At each side of a stacker's mast a block joins three things: the mast channel, a lift cylinder and the pivot on which the mast tilts. Please design it; 400 a year, half for each side, and one part for both would help.

Datum: x back from the load axle, z up from the floor, y outward from the back of the channel's web. The channel spans x -19 to 120 and starts at z 55; the block holds the mast by its web.

- Pivot: axis along y at x 165, z 125, with a 40 mm pin in a pressed bush of 48 mm outside diameter. Up to 20 kN in any direction.
- Cylinder: axis vertical at x 97, y 30. It stands at z 258 on a flat foot of 38 mm diameter, with a spigot 20 mm across and 15 mm long. It presses down with up to 35 kN.
- Room: the chassis wall is at y 61. An 8 mm bush flange and about 3 mm of shims must fit before it. A crossbar stands at x 273.

The wall at 61 mm, less flange and shims, leaves 50 mm of thickness. I take all of it, because the cylinder stands 30 mm out and needs metal beneath it. S355 plate of 50 mm is flame-cut to the outline.

The block laps the channel's web from x 25 to 120 for its welds. Below the bush 21 mm of steel remain. On the bush, 20 kN over 40 x 50 mm is 10 MPa. The bore is finished after welding, in line with the one on the other side, since weld shrinkage would otherwise set the two pivots askew.

The cylinder's axis lies 5 mm outside the block's middle. A round seat would make left and right blocks. I cut a slot instead, 20.5 mm wide with end centres 10 mm apart, and the spigot stands at its outer end on either side. It is 18 mm deep, so the cylinder rests on its foot and not on the spigot. About 600 mm² of foot then carries 35 kN, some 60 MPa. That needs a flat and square seat, which a flame-cut edge is not: the top is cut 3 mm high and milled down to z 258 together with the slot.

The part in build123d (millimetres):

```python
"""Foot block. Carries the lift cylinder, and turns on the tilt pivot.

x and z are the brief's; y = 0 is the block's middle, 25 outside the back of the channel's web.
OUTER_WEB and the second figure of RAM are measured from the truck's centre line.
"""

import math
from build123d import *

X = Vector(1, 0, 0)
Z = Vector(0, 0, 1)
OUTER_WEB = 362
RAM = (97, 392)
RAM_FOOT = 258
PIVOT = (165, 125)
BUSH_D = 48
FOOT_T = 50


def rounded(corners):
    """A closed wire through corners (u, v) or (u, v, radius)."""
    points, ends, edges = [Vector(c[0], c[1]) for c in corners], [], []
    for k, (point, corner) in enumerate(zip(points, corners)):
        if len(corner) > 2 and corner[2]:
            a, b = (points[k - 1] - point).normalized(), (points[(k + 1) % len(points)] - point).normalized()
            half, r = math.radians(a.get_angle(b)) / 2, corner[2]
            ends.append((point + a * (r / math.tan(half)), point + (a + b).normalized() * (r / math.sin(half) - r), point + b * (r / math.tan(half))))
        else:
            ends.append((point,))
    for end, following in zip(ends, ends[1:] + ends[:1]):
        if len(end) > 1:
            edges.append(Edge.make_three_point_arc(*end))
        if (following[0] - end[-1]).length > 1e-6:
            edges.append(Edge.make_line(end[-1], following[0]))
    return Wire(edges)


def outline(corners, mode=Mode.ADD):
    add(Face(rounded(corners)), mode=mode)


def circles(points, d):
    with Locations(*points):
        Circle(d / 2, mode=Mode.SUBTRACT)


RAM_SEAT, RAM_OFFSET = (20.5, 18), RAM[1] - OUTER_WEB - FOOT_T / 2  # the spigot stands at the slot's outer end, on either side of the truck

with BuildPart() as part:
    with BuildSketch(Plane.XZ):
        outline([(25, 80, 10), (25, RAM_FOOT, 10), (140, RAM_FOOT, 20), (212, 165, 40), (212, 80, 35)])
        circles([PIVOT], BUSH_D)
    extrude(amount=FOOT_T / 2, both=True)
    with BuildSketch(Plane((RAM[0], 0, RAM_FOOT), X, Z)):
        SlotCenterToCenter(2 * RAM_OFFSET, RAM_SEAT[0], rotation=90)
    extrude(amount=-RAM_SEAT[1], mode=Mode.SUBTRACT)

result = part.part
```
